- Guides the two jaws of an electric gripper and holds its motor. Heights count from the robot's tool face, x is the jaws' way, y lies across.
- Body below, at 68 mm: 63 mm round, with two flats at y = ±22 mm whose edges are rounded to 10 mm; in it a 47 × 36 mm room, corners 8 mm, with an O-ring round it, and M3 threads at x = ±27 mm.
- Motor: 32 mm, face at 77 mm, 13 mm pilot, M3 threads at x = ±13 mm. Its pinion, 16 mm across, turns between 85 and 93 mm.
- Racks: 32.6 mm long, at y = 9 to 16 mm, from 81.05 to 93.45 mm high; above 85 mm their teeth reach in to y = 6.4 mm. The second is turned by 180°.
- A 3 mm stop pin for each rack, at x = 0, y = ±12.5 mm.
- Cover plate at 93.5 mm, M2.5 screws at x = ±12, y = ±19 mm.
- Each jaw presses with 50 N at 120 mm.
- 1,000 a year.

Pinion and racks mesh well only if guides and motor pilot agree, so both are milled in one set-up, from a solid block.

Each guide is an open channel 7.1 mm wide, with 0.05 mm a side for the rack. From 84 mm up it widens inward to y = 6 mm, to let the teeth pass. The jaw's force, 31 mm above the middle of the pinion, tilts its rack with 50 × 31 = 1,550 N mm. Over the rack's length that presses on the floor with about 1.25 MPa, but at every stroke, so the 6061 is hard anodised against wear.

The floor between guides and motor is 4 mm thick, and the stop pins are pressed through it. Outside the channels 5.95 mm remains up to the flats, which lie 44 mm apart, and this takes the cover plate's threads. Motor and body screws sink into counterbores that open to the front, clear of the racks. A spigot 2 mm long enters the body and carries its O-ring.

The part in CadQuery (millimetres):

```python
"""Gripper head."""

import math
import cadquery as cq

CLEARANCE = {2.5: 2.9, 3: 3.4, 4: 4.5, 6: 6.6}
PITCH = {2.5: 0.45, 3: 0.5, 4: 0.7, 6: 1, 8: 1.25}
COUNTERBORE, THREAD_DEPTH = {2.5: 5, 3: 6, 6: 11}, {2.5: 6, 3: 8}
DOWEL = 3
PRESS = 0.02


def both_sides(*points):
    return tuple((x, side * y) for x, y in points for side in ((1, -1) if y else (1,)))


GRIPPER = 63
GRIPPER_FLATS = 44
GRIPPER_CORNER = 10
BODY_TOP = 68
HEAD_TOP = 93.5
BODY_ROOM = (47, 36, 8)
BODY_SCREWS = 27
HEAD_SPIGOT = 2
HEAD_SCREW_SEAT = 72
MOTOR, MOTOR_FACE, MOTOR_PILOT, MOTOR_SCREWS, MOTOR_SCREW_SEAT = 32, 77, 13, 13, 82
TOOTH = 0.8
TEETH = 18
PITCH_RADIUS = TOOTH * TEETH / 2
TEETH_WALL, PINION_ROOM, MOTOR_ROOM = PITCH_RADIUS - 1.5 * TOOTH, 2 * PITCH_RADIUS + 3, MOTOR + 1
GUIDE = (9, 16)
GUIDE_FLOOR = 81
TEETH_FLOOR = 84
PLAY = 0.05
GUIDE_MIDDLE = sum(GUIDE) / 2
FACE_SCREWS = both_sides((-12, 19), (12, 19))


def rods(points, diameter, z0, z1):
    return cq.Workplane("XY", origin=(0, 0, z0)).pushPoints(points).circle(diameter / 2).extrude(z1 - z0)


def tapped(points, size, depth, top):
    """Blind threads into a face, each with the run-out of its tap drill."""
    thread = rods(points, size, top - depth, top + 0.5)
    return thread.union(rods(points, size - PITCH[size], top - depth - 3 * PITCH[size], top))


def room_outline(inset=0):
    return (
        cq.Sketch()
        .rect(BODY_ROOM[0] - 2 * inset, BODY_ROOM[1] - 2 * inset)
        .vertices()
        .fillet(BODY_ROOM[2] - inset)
    )


BODY_SCREW_POINTS, MOTOR_SCREW_POINTS = ((BODY_SCREWS, 0), (-BODY_SCREWS, 0)), ((MOTOR_SCREWS, 0), (-MOTOR_SCREWS, 0))
STOP_PINS = both_sides((0, GUIDE_MIDDLE))


def corner_centre(half):
    """The centre of the rounded edge between the round body and a flat."""
    y = half - GRIPPER_CORNER
    return math.sqrt((GRIPPER / 2 - GRIPPER_CORNER + 0.2) ** 2 - y**2), y


def flat_cutter(half):
    """What is taken off one side of the round body to leave a flat with rounded edges."""
    x, y = corner_centre(half)
    grow = 1 + GRIPPER_CORNER / math.hypot(x, y)
    middle = (math.atan2(y, x) + math.pi / 2) / 2
    mid_x, mid_y = x + GRIPPER_CORNER * math.cos(middle), y + GRIPPER_CORNER * math.sin(middle)
    return (
        cq.Workplane("XY", origin=(0, 0, BODY_TOP))
        .moveTo(-x, half)
        .lineTo(x, half)
        .threePointArc((mid_x, mid_y), (x * grow, y * grow))
        .lineTo(36, 40)
        .lineTo(-36, 40)
        .lineTo(-x * grow, y * grow)
        .threePointArc((-mid_x, mid_y), (-x, half))
        .close()
        .extrude(HEAD_TOP - BODY_TOP)
    )


flat = flat_cutter(GRIPPER_FLATS / 2)
head = (
    cq.Workplane("XY", origin=(0, 0, BODY_TOP))
    .circle(GRIPPER / 2)
    .extrude(HEAD_TOP - BODY_TOP)
    .cut(flat)
    .cut(flat.mirror("XZ"))
)
spigot = cq.Workplane("XY", origin=(0, 0, BODY_TOP)).placeSketch(room_outline(PLAY)).extrude(-HEAD_SPIGOT)
head = head.union(spigot)

for inner, floor in ((GUIDE[0] - PLAY, GUIDE_FLOOR), (TEETH_WALL, TEETH_FLOOR)):
    outer = GUIDE[1] + PLAY
    head = head.cut(
        cq.Workplane("XY", origin=(0, 0, floor))
        .pushPoints(both_sides((0, (inner + outer) / 2)))
        .rect(GRIPPER, outer - inner)
        .extrude(20)
    )

for diameter, z0, z1 in ((MOTOR_ROOM, 0, MOTOR_FACE), (MOTOR_PILOT, 0, HEAD_TOP), (PINION_ROOM, TEETH_FLOOR, HEAD_TOP)):
    head = head.cut(rods([(0, 0)], diameter, z0, z1))

for points, seat in ((MOTOR_SCREW_POINTS, MOTOR_SCREW_SEAT), (BODY_SCREW_POINTS, HEAD_SCREW_SEAT)):
    head = head.cut(rods(points, CLEARANCE[3], 0, seat)).cut(rods(points, COUNTERBORE[3], seat, HEAD_TOP))

head = head.cut(tapped(FACE_SCREWS, 2.5, THREAD_DEPTH[2.5], HEAD_TOP))
head = head.cut(rods(STOP_PINS, DOWEL - PRESS, MOTOR_FACE, GUIDE_FLOOR))

result = head
```
